- Annual need: 10,000.
- A support that holds up one lobe of a pool robot's felt filter bag, from inside.
- Datum: floor of two sockets in the bottom lid, midway between them.
- Sockets: 4.3 mm bore, 17 mm deep, 252.5 mm apart, slightly flared at the mouth.
- Lobe: inside 276 mm long and 42 mm wide, with its top at 138 mm.
- A hinged flap, 224 mm long and centred between the sockets, swings up between them to 44 mm above the datum and must stay free, and leaves must be easy to shake out.
- It must stay in place when the lid is turned over, yet pull out by hand for washing.
- Load: its share of about 0.25 kg of wet felt.
- No sharp bends or ends against the felt. Chlorinated or salted water.

One hoop of wire holds the lobe open and leaves almost the whole space for leaves. The wire is 316 stainless, 4 mm thick, bent twice.

The legs stand 252 mm apart and the top of the hoop is at 138 mm, where it just carries the felt. The two upper corners have a 20 mm radius, so the bag slips over them without catching. The cut ends are down in the sockets, away from the felt.

The hoop is shaped as it stands in the lid. In the free state each leg is bent 3° past square, so its foot has to be sprung out by 136 x tan 3° = 7 mm to enter its socket. With legs and crossbar bending together, that takes about 5 N a side. This keeps the hoop in an upturned lid, and a pull by hand still frees it. No clip or screw is needed.

Two bends in one plane are quick work on a wire bender, with no tool of its own.

The part in CadQuery (millimetres):

```python
"""Bag wire. A hoop that holds one lobe of the bag up; z = 0 is at its feet."""

import cadquery as cq

FLOOR_Z = 20
WIRE_D = 4
WIRE_HALF = 126
WIRE_TOP = 157
WIRE_BEND = 20
WIRE_FOOT = FLOOR_Z + 1

high = WIRE_TOP - WIRE_FOOT
path = (
    cq.Workplane("XZ")
    .moveTo(-WIRE_HALF, 0)
    .lineTo(-WIRE_HALF, high - WIRE_BEND)
    .tangentArcPoint((-WIRE_HALF + WIRE_BEND, high), relative=False)
    .lineTo(WIRE_HALF - WIRE_BEND, high)
    .tangentArcPoint((WIRE_HALF, high - WIRE_BEND), relative=False)
    .lineTo(WIRE_HALF, 0)
    .wire()
)
wire = cq.Workplane("XY", origin=(-WIRE_HALF, 0, 0)).circle(WIRE_D / 2).sweep(path)

result = wire
```
